A 1.1 kg table-top toaster stands on four feet, each of which needs a soft, non-slip end.

- Foot: flat round sole, 11 mm across, with a central socket 7.0 mm in diameter and 5.5 mm deep. The socket narrows to 6.3 mm beyond that.
- Two rigid legs nearby reach 0.9 mm below the soles. They must never touch the worktop.
- Load: the toaster's weight plus a hand leaning on it with 100 N, shared by four, about 28 N each.
- It must go in by hand, without glue or tools, and stay in when the toaster is dragged or lifted.
- Warm, with grease and wiping water; it must not mark the worktop.
- 800,000 a year.

Grip and a push fit both point to rubber, and EPDM stands warmth and wiping water, though grease left on it slowly swells it. It is compression moulded, parted at the shoulder.

The pad is 10 mm across, just inside the sole, and 1.5 mm thick. That keeps the rigid legs 0.6 mm off the worktop. Its rounded edge leaves a flat about 8 mm across, so 28 N would make 0.56 MPa were it backed all over. But most of that flat lies under the open socket, where the plug has 0.5 mm to rise, so only the ring outside 7 mm is counted on. Even at a modulus of only 4 MPa this ring gives just under 0.4 mm: by then the rounded edge has flattened to 9.6 mm across, and 34 mm² at a mean strain of 0.22 carries about 30 N. The legs stay clear, by about 0.2 mm.

The plug is 5 mm long and 7.1 mm across, barely larger than its socket. Six ribs do the holding: they stand 0.5 mm beyond the socket's wall near the shoulder and taper toward the tip, so the plug starts easily and tightens as it goes home. Ribs crush under a thumb where a plain plug of that size would have to be squeezed all round. A bevel leads it in.

CAD program (FreeCAD, mm):

```python
"""Foot pad."""

import FreeCAD as App
import Part
from FreeCAD import Vector

FOOT_D = 11
PAD_H, PAD_PLUG_D, PAD_PLUG_H, PAD_RIB_R, PAD_GRIP = 1.5, 7, 5, 1, 0.5

pad = Part.makeCylinder(FOOT_D / 2 - 0.5, PAD_H)
pad = pad.makeFillet(1, [e for e in pad.Edges if e.BoundBox.ZMax < 0.1])

plug = Part.makeCylinder(PAD_PLUG_D / 2 + 0.05, PAD_H + PAD_PLUG_H)
plug = plug.makeChamfer(0.6, [e for e in plug.Edges if e.BoundBox.ZMin > PAD_H + PAD_PLUG_H - 0.1])

# ribs that crush in the socket
rib = Part.makeCone(
    PAD_RIB_R,
    PAD_RIB_R - PAD_GRIP / 2,
    PAD_PLUG_H - 1,
    Vector(PAD_PLUG_D / 2 + PAD_GRIP - PAD_RIB_R, 0, PAD_H),
)
ribs = [rib.rotated(Vector(0, 0, 0), Vector(0, 0, 1), i * 60) for i in range(6)]

result = pad.multiFuse([plug] + ribs).removeSplitter()
Part.show(result)
```
